Design the base plate of a small welded stand that carries the upper body of a serving robot. It lies flat on an aluminium deck. All positions are from the robot's axis.

- Four M8 bolts at x ±112, y ±76 hold it down.
- Four legs of 20 mm square steel tube are welded on at x ±103, y ±48. The stand is powder-coated after welding.
- A scanner bracket sits on the deck in the middle, ±84 by ±62 mm, and must lift out past the plate.
- Cable grommets of 11.5 mm radius stand at x ±135, y 92.
- Plastic tabs begin at x ±133.

Worst load is 450 N down through one leg. We build 500 stands a year.

It is a flat plate with holes that gets welded to steel tube, so mild steel S235, laser-cut, is the direct choice; coating waits until the stand is welded.

The outline is 250 × 178 mm, which leaves 13 mm from each bolt's centre to the edges and 8 mm to the plastic tabs. Corners of 13 mm radius, concentric with the bolts, stay 3.5 mm clear of the grommets. The window is 174 × 130 mm, 3 mm larger than the bracket on every side.

That leaves side bands 38 mm wide, with 6 mm inside each leg for the weld. A leg stands 28 mm from its bolt's line. Even if the deck gave no help, 450 × 28 / (38 × 4² / 6) = 124 MPa, so 4 mm thickness is enough. A 6 mm hole under each leg vents the tube.

The model, in CadQuery:

```python
"""Pedestal foot."""

import cadquery as cq

POSTS = (224, 152)
LIDAR_BRIDGE = (126, 124, 16)
BRIDGE_SCREWS = (152, 90)
PEDESTAL_FOOT = (250, 178, 4)
LEGS = (206, 96)
CLEAR = {2: 2.4, 3: 3.4, 4: 4.5, 5: 5.5, 6: 6.6, 8: 9, 10: 10.5}


def corners(size, x=0.0, y=0.0):
    """The four points of a centred rectangular pattern."""
    return [(x + i * size[0] / 2, y + j * size[1] / 2) for i in (-1, 1) for j in (-1, 1)]


length, depth, thick = PEDESTAL_FOOT
window = (
    cq.Workplane("XY")
    .rect(BRIDGE_SCREWS[0] + 22, LIDAR_BRIDGE[1] + 6)
    .extrude(thick)
    .edges("|Z")
    .fillet(3)
)
foot = (
    cq.Workplane("XY")
    .rect(length, depth)
    .extrude(thick)
    .edges("|Z")
    .fillet((length - POSTS[0]) / 2)
    .cut(window)
    .faces(">Z")
    .workplane(origin=(0, 0, 0))
    .pushPoints(corners(POSTS))
    .hole(CLEAR[8])
    .pushPoints(corners(LEGS))
    .hole(6)  # vents of the legs
)

result = foot
```
